- Spreads the pressure of spring clips over the taped edge of a stove door's pane, so that no clip presses on one spot of the glass.
- Datum: centre of the pane; depths from the door's back face.
- Taped pane: 528 x 328 mm, corners rounded to 8. The tape covers a border 10 mm wide.
- It lies in a recess 528.5 x 328.5. The tape's surface is 5.2 mm deep and the clips' feet 3.7 mm.
- Ten clips, 16 mm wide: on the long sides at the middle and 200 mm either way, on the short sides 100 mm above and below the middle.
- The view through the pane must not get smaller.
- Hot side of the door.
- Enough for 2,000 doors a year, with one pane each.

Between tape and clip feet there is 1.5 mm, so the piece is 1.5 mm steel sheet, laser cut and stove-painted. A closed ring would waste the whole middle of the sheet. I cut an L instead, which covers one long and one short side; a second one turned half round closes the frame, so 4,000 are needed a year. L-shapes nest inside each other.

Each leg is 10 mm wide, the same as the tape's border, so it bears on all of the tape and takes nothing from the view. The ends are mitred with a gap of about 0.3 mm, so the two pieces don't ride up on each other. The mitres fall at the corners, well away from the nearest clips, and every clip presses on unbroken metal. The outer corners follow the taped pane's 8 mm radius.

The part in CadQuery (millimetres):

```python
"""Glass frame. Two of these angles lie on the tape, mitred to each other at the pane's corners.

The origin is over the pane's centre, in the face that the clips press on, 3.7 deep from the door's back face; -Y points to the glass.
"""

import cadquery as cq

SHEET = 1.5
GLASS = (522, 322)
GLASS_R = 5
TAPE_T = 3
FRAME_W = 10
TAPED = [size + 2 * TAPE_T for size in GLASS]
REBATE_R = GLASS_R + TAPE_T

(x, z), gap = (size / 2 for size in TAPED), 0.2
outline = [
    (x, z),
    (gap - x, z),
    (gap + FRAME_W - x, z - FRAME_W),
    (x - FRAME_W, z - FRAME_W),
    (x - FRAME_W, gap + FRAME_W - z),
    (x, gap - z),
]
rounded = cq.Workplane("XZ").rect(*TAPED).extrude(SHEET).edges("|Y").fillet(REBATE_R)

result = cq.Workplane("XZ").polyline(outline).close().extrude(SHEET).intersect(rounded)
```
